Main spring of a passive prosthetic foot, from the toe round the back of the ankle to the leg adapter. Datum: floor under the leg's axis; x towards the heel, z up.

- Forefoot: two 9 mm sleeves at y = ±16 mm cross it. Its upper face there passes through (-71, 14.3) and rises 11° towards the heel. A heel spring bolts underneath and levers on it 26 mm behind the sleeves.
- Top: its outside face lies on an adapter seat through (1.1, 135), falling 15° towards the heel. Two 11 mm spigots stand square to the seat, 10.5 mm ahead of and behind that point. The front one joins the adapter's nose. The pocket is 43.4 mm wide, and from 11.5 mm behind that point it narrows forwards on a 40.2 mm radius.
- A 4 mm inner spring nests inside. Its outside face has a 56 mm radius about (-24.8, 92.6). Shims hold the two springs 0.5 mm apart at both clamps. At the top, two bolts in the spigots draw both against the seat through a 3.42 mm plate.
- The ball touches the floor near x = -143; the shell allows 75 mm width and ends at x = -185.
- Load: 900 N at the toe in walking, 4,130 N ultimate on the forefoot or on the heel (ISO 10328 P4). Each side must follow uneven ground.
- Sweat and rain; 1,500 a year.

The leaf must bend far and never yield, so it is carbon and epoxy prepreg, laid up, press-cured and routed. Ending the inner plies sets the thickness: about 3 mm at the ball, 5 mm at the sleeves, 7.6 mm at the back of the curve and 10 mm on the seat.

With 900 N at a toe end at x = -171, the back of the curve sees 900 × 0.206 = 185 N m. This leaf takes 87% of it, or 318 MPa over the 52.6 mm width there. The laminate breaks at about 1,050 MPa.

At the same lever 4,130 N would give 318 × 4130 / 900 = 1,460 MPa and break the leaf. It is sized for that load as ISO 10328 sets it on the forefoot: the line of load leans 20° and passes nearer the curve, and the leaf's bending shortens the lever further. That gives about 980 MPa, only 7% under breaking. The same load on the heel, which reaches the leaf through the heel spring, gives no more.

On the seat the leaf is 43 mm wide. The rear spigot gets an 11.2 mm hole, which leaves 31.8 mm of section. The end forks round the front spigot, which is joined to the nose and so can't pass through a closed hole.

A 2 mm slot from the toe lets the halves bend separately. It ends in a 4.5 mm hole 80 mm behind the sleeves, before the back of the curve. The sleeve holes are 9.3 mm, with a 0.4 mm lead-in underneath. The long edges are rounded to 0.3 mm.

CAD program (FreeCAD, mm):

```python
"""Outer leaf."""

import FreeCAD as App
import Part
from FreeCAD import Vector
from math import asin, atan2, cos, degrees, radians, sin

INNER_T = 4
OUTER_T = 5                    # at the forefoot clamp
OUTER_TOP_T = 10               # in the adapter, where the whole ankle moment passes the rear spigot's hole
SHIM_T = 0.5
EDGE_R = 0.3                   # sanded
SLOT_W = 2
STOP_HOLE_D = 4.5              # ends each slot, against cracks
OUTER_SLOT = 80                # short of the belly, where the leaf bends most
INNER_RUNS = [10, (176, 20), (86, 15), (52, 56)]
OUTER_FACE_RUNS = [10, (340, 6), (97, 26)]          # then it closes on the inner leaf, and follows that at SHIM_T
OUTER_BACK_RUNS = [30, (155, 9), (102, 22), (70, 58)]
TOE_RUNS = [17, (150, -3), (90, 7), 6, (90, -15), (280, -8)]
SOLE_FLAT, SOLE_R, SOLE_TURN = 24, 260, 18
C_W, TOP_W = 55, 43            # both C-springs, in the curve and in the adapter
TOE_X = -171
OUTER_PLAN = [(-169.5, 8), (-163.5, 18), (-152, 25.5), (-139, 29.5), (-125, 32), (-105, 33), (-70, 32), (-40, 29.5), (-5, C_W / 2)]
OUTER_NECK = [(80, C_W / 2), (100, 25), (118, TOP_W / 2)]
C_FRONT, C_REAR, C_TOP = -50, 45, 150   # the room that the C-springs' curve takes
TOP_TRIM = 60
CLAMP_X, CLAMP_SLOPE = -71, 11          # on the outer leaf's upper face
SCREW_GAP = 32
SLEEVE_HOLE_D = 9.3
LEAD_IN = 0.4
BOLT_AT = (-3.5, 117.7)                 # midway between the heads, on their bearing plane
SEAT_SLOPE = 15
BOLT_GAP = 21
SPIGOT_D = 11
SPIGOT_HOLE_D = 11.2                    # the rear spigot takes the leaves' shear here, with 16 mm of laminate to each side
PRONG_R = 3.5                           # the front spigot runs into the adapter's nose, and the leaves' ends fork round it
PLATE_T = 3.42
TOP_END_X, TOP_END_R = 11.5, 40         # from here the leaves' ends narrow on this radius, as the adapter's pocket does
POCKET_PLAY = 0.2
BODY_BACK = 30


class Run:
    def __init__(self, start, heading, length, radius):    # radius: 0 if straight, negative if it turns right
        self.start = start
        self.heading = heading
        self.length = length
        self.radius = radius


def way(angle):
    return Vector(cos(radians(angle)), sin(radians(angle)), 0)


def length_of(runs):
    return sum(run.length for run in runs)


def along(runs, s):
    """The point and the heading at s along a face."""
    run, *rest = runs
    if rest and s > run.length:
        return along(rest, s - run.length)
    if not run.radius:
        return run.start + way(run.heading) * s, run.heading
    heading = run.heading + degrees(s / run.radius)
    return run.start + (way(run.heading + 90) - way(heading + 90)) * run.radius, heading


def end_of(runs):
    return along(runs, length_of(runs))


def course(point, heading, pieces):
    """A face, from its lengths and (radius, turn) pairs."""
    runs = []
    for piece in pieces:
        radius, turn = piece if isinstance(piece, tuple) else (0, 0)
        runs.append(Run(point, heading, radius * radians(abs(turn)) if radius else piece, radius if turn > 0 else -radius))
        point, heading = end_of(runs)
    return runs


def landed(runs, point, heading, last):
    """The face carried on by the arc that meets the line through point at that heading, and by a last piece."""
    start, turned = end_of(runs)
    radius = (point - start).dot(way(heading - 90)) / (1 - cos(radians(heading - turned)))
    return runs + course(start, turned, [(radius, heading - turned), last])


def merged(runs, face):
    """The face carried on by the arc that touches the first arc of another face, and then by that face."""
    (start, heading), arc = end_of(runs), face[0]
    off = start - arc.start - way(arc.heading + 90) * arc.radius
    radius = (arc.radius ** 2 - off.dot(off)) / (2 * (arc.radius + off.dot(way(heading + 90))))
    inward = off + way(heading + 90) * radius
    touch = degrees(atan2(inward.y, inward.x)) - 90
    return runs + course(start, heading, [(radius, touch - heading)]) + between(face, arc.radius * radians(touch - arc.heading), length_of(face))


def beside(runs, gap):
    """The parallel face, gap to the left."""
    return [Run(r.start + way(r.heading + 90) * gap, r.heading, r.length * (1 - gap / r.radius) if r.radius else r.length,
                r.radius - gap if r.radius else 0) for r in runs]


def between(runs, first, last):
    """The stretch of a face from first to last along it."""
    stretch, s = [], 0
    for run in runs:
        a, b = max(first - s, 0), min(last - s, run.length)
        if b - a > 1e-6:
            stretch.append(Run(*along([run], a), b - a, run.radius))
        s += run.length
    return stretch


def backward(runs):
    return [Run(end_of([r])[0], end_of([r])[1] - 180, r.length, -r.radius) for r in reversed(runs)]


def line(start, end):
    return Part.LineSegment(start, end).toShape()


def draw(runs):
    edges = []
    for run in runs:
        start, middle, end = (along([run], run.length * k)[0] for k in (0, 0.5, 1))
        if run.radius:
            edges.append(Part.Arc(start, middle, end).toShape())
        else:
            edges.append(line(start, end))
    return edges


def side_view(upper, lower):
    """The upright profile between two faces."""
    edges = draw(upper) + [line(end_of(upper)[0], end_of(lower)[0])]
    edges += draw(backward(lower)) + [line(lower[0].start, upper[0].start)]
    return Part.Face(Part.Wire(edges)).rotated(Vector(0, 0, 0), Vector(1, 0, 0), 90)


def both_ways(face, amount):
    """An upright profile, extruded to both sides."""
    return face.translated(Vector(0, -amount, 0)).extrude(Vector(0, 2 * amount, 0))


def plane_at(point, heading):
    """A placement that lies on a face, with its x along it."""
    return App.Placement(Vector(point.x, 0, point.y), App.Rotation(Vector(0, 1, 0), -heading))


def from_below(plane):
    return plane * App.Placement(Vector(0, 0, 0), App.Rotation(Vector(1, 0, 0), 180))


CLAMP_Z = SOLE_R * (1 - cos(radians(CLAMP_SLOPE))) + SOLE_FLAT * sin(radians(CLAMP_SLOPE)) + OUTER_T * cos(radians(CLAMP_SLOPE))
STACK = PLATE_T + INNER_T + SHIM_T + OUTER_TOP_T


def in_clamp(height):
    return Vector(CLAMP_X, CLAMP_Z, 0) + way(CLAMP_SLOPE + 90) * height


def in_seat(height):
    return Vector(BOLT_AT[0], BOLT_AT[1], 0) + way(90 - SEAT_SLOPE) * height


def behind(height, pieces):
    """A face from the forefoot screws towards the heel."""
    return course(in_clamp(height), CLAMP_SLOPE, pieces)


def ahead(height, pieces):
    """A face from the forefoot screws towards the toe."""
    return course(in_clamp(height), CLAMP_SLOPE + 180, pieces)


def c_face(height, pieces, seat_height):
    """A face of a C-spring, from the forefoot screws up into the adapter."""
    return landed(behind(height, pieces), in_seat(seat_height), 180 - SEAT_SLOPE, TOP_TRIM)


INNER_FACE = c_face(SHIM_T + INNER_T, INNER_RUNS, PLATE_T)
OUTER_FACE = merged(behind(0, OUTER_FACE_RUNS), beside(INNER_FACE[len(INNER_RUNS) - 1:], -INNER_T - SHIM_T))
SOLE = ahead(-OUTER_T, [SOLE_FLAT, (SOLE_R, -SOLE_TURN)])
TOE = ahead(0, TOE_RUNS)
OUTER_UPPER = backward(TOE) + OUTER_FACE
OUTER_LOWER = backward(SOLE) + c_face(-OUTER_T, OUTER_BACK_RUNS, STACK)
OUTER_SLOT_RUNS = between(OUTER_UPPER, 0, length_of(TOE) + OUTER_SLOT)
SEAT = plane_at(in_seat(0), -SEAT_SLOPE)
SCREWS = [(0, -SCREW_GAP / 2), (0, SCREW_GAP / 2)]
BOLTS = [(-BOLT_GAP / 2, 0), (BOLT_GAP / 2, 0)]


def round_end(tip, rows):
    """Points of an outline, from one side round the tip to the other."""
    return [(x, -y) for x, y in reversed(rows)] + [(tip, 0)] + rows


def neck_view(rows):
    """The upper part of a C-spring from the front, where it narrows into the adapter."""
    sides = []
    for side in (-1, 1):
        points = [Vector(C_FRONT, side * y, z) for z, y in rows]
        curve = Part.BSplineCurve()
        curve.interpolate(points, InitialTangent=Vector(0, 0, 1), FinalTangent=Vector(0, 0, 1))
        sides.append([curve.toShape(), line(points[-1], Vector(C_FRONT, side * TOP_W / 2, C_TOP))])
    left, right = sides
    top = line(Vector(C_FRONT, -TOP_W / 2, C_TOP), Vector(C_FRONT, TOP_W / 2, C_TOP))
    bottom = line(Vector(C_FRONT, C_W / 2, rows[0][0]), Vector(C_FRONT, -C_W / 2, rows[0][0]))
    return Part.Face(Part.Wire(left + [top] + right[::-1] + [bottom]))


def outer_plan():
    points = [Vector(x, y, 0) for x, y in round_end(TOE_X, OUTER_PLAN)]
    # interpolate() scales end tangents by the sum of their coordinates: at 45 degrees, that keeps their length at 1
    turn = App.Rotation(Vector(0, 0, 1), 45)
    curve = Part.BSplineCurve()
    curve.interpolate([turn.multVec(p) for p in points],
                      InitialTangent=turn.multVec(Vector(-1, 0, 0)), FinalTangent=turn.multVec(Vector(1, 0, 0)))
    edge = curve.toShape().rotated(Vector(0, 0, 0), Vector(0, 0, 1), -45)
    rear = Part.makePolygon([points[-1], Vector(C_REAR, C_W / 2, 0), Vector(C_REAR, -C_W / 2, 0), points[0]])
    return Part.Face(Part.Wire([edge] + rear.Edges))


def fork_view(back):
    """A C-spring's top end, forked round the front spigot."""
    half, notch = TOP_W / 2, SPIGOT_D / 2 + POCKET_PLAY
    centre = Vector(TOP_END_X, half - TOP_END_R, 0)
    turn = degrees(asin((notch + PRONG_R - centre.y) / (TOP_END_R - PRONG_R)))
    prong = centre + way(180 - turn) * (TOP_END_R - PRONG_R)
    shoulder = Vector(TOP_END_X, half, 0)
    nose_end = prong + way(180 - turn) * PRONG_R
    prong_end = Vector(prong.x, notch, 0)
    flank_end = Vector(-BOLT_GAP / 2, notch, 0)
    side = [
        line(Vector(back, half, 0), shoulder),
        Part.Arc(shoulder, centre + way(135 - turn / 2) * TOP_END_R, nose_end).toShape(),
        Part.Arc(nose_end, prong + way(225 - turn / 2) * PRONG_R, prong_end).toShape(),
        line(prong_end, flank_end),
    ]
    notch_end = Part.Arc(flank_end, Vector(notch - BOLT_GAP / 2, 0, 0), Vector(-BOLT_GAP / 2, -notch, 0)).toShape()
    other_side = [edge.mirror(Vector(0, 0, 0), Vector(0, 1, 0)) for edge in reversed(side)]
    rear = line(Vector(back, -half, 0), Vector(back, half, 0))
    return Part.Face(Part.Wire(side + [notch_end] + other_side + [rear]))


def beyond_top_end():
    """What lies beyond a C-spring's forked top end."""
    block = Part.makeBox(TOP_TRIM, C_W, 2 * STACK, Vector(TOP_END_X - TOP_TRIM, -C_W / 2, 0))
    block = block.cut(fork_view(BODY_BACK).extrude(Vector(0, 0, 2 * STACK)))
    return block.transformed(SEAT.toMatrix())


def slot_view(runs):
    return side_view(beside(runs, 1), beside(runs, -OUTER_TOP_T - 1))


def long_edges(part):
    """The long edges of a leaf; a fillet runs on from them round both ends."""
    return [e for e in part.Edges
            if e.Length > STACK and abs(e.tangentAt((e.FirstParameter + e.LastParameter) / 2).y) < 0.5]


def outer_blank():
    """The outer leaf as it is routed from its panel."""
    # starts 1 mm below the sole, which touches z = 0
    blank = outer_plan().translated(Vector(0, 0, -1)).extrude(Vector(0, 0, OUTER_NECK[0][0] + 1))
    blank = blank.fuse(neck_view(OUTER_NECK).extrude(Vector(C_REAR - C_FRONT, 0, 0))).removeSplitter()
    blank = blank.common(both_ways(side_view(OUTER_UPPER, OUTER_LOWER), C_W))
    blank = blank.cut(beyond_top_end()).removeSplitter()
    return blank.makeFillet(EDGE_R, long_edges(blank))


def hole(radius):
    """A hole down from 1 mm above the origin, to clear a hollow face."""
    return Part.makeCylinder(radius, STACK + 1, Vector(0, 0, 1), Vector(0, 0, -1))


def lead_in_hole(plane, at, radius):
    """A hole with a lead-in, down from a point on a plane."""
    lead_in = Part.makeCone(radius + LEAD_IN, radius, LEAD_IN, Vector(0, 0, 0), Vector(0, 0, -1))
    clearance = Part.makeCylinder(radius + LEAD_IN, STACK)
    tool = hole(radius).fuse([lead_in, clearance])
    place = plane * App.Placement(Vector(at[0], at[1], 0), App.Rotation())
    return tool.transformed(place.toMatrix())


leaf = outer_blank()
leaf = leaf.cut(both_ways(slot_view(OUTER_SLOT_RUNS), SLOT_W / 2))
leaf = leaf.cut(hole(STOP_HOLE_D / 2).transformed(plane_at(*end_of(OUTER_SLOT_RUNS)).toMatrix()))
for screw in SCREWS:
    leaf = leaf.cut(lead_in_hole(from_below(plane_at(in_clamp(-OUTER_T), CLAMP_SLOPE)), screw, SLEEVE_HOLE_D / 2))
leaf = leaf.cut(lead_in_hole(plane_at(in_seat(STACK), -SEAT_SLOPE), BOLTS[1], SPIGOT_HOLE_D / 2))

result = leaf
Part.show(result)
```
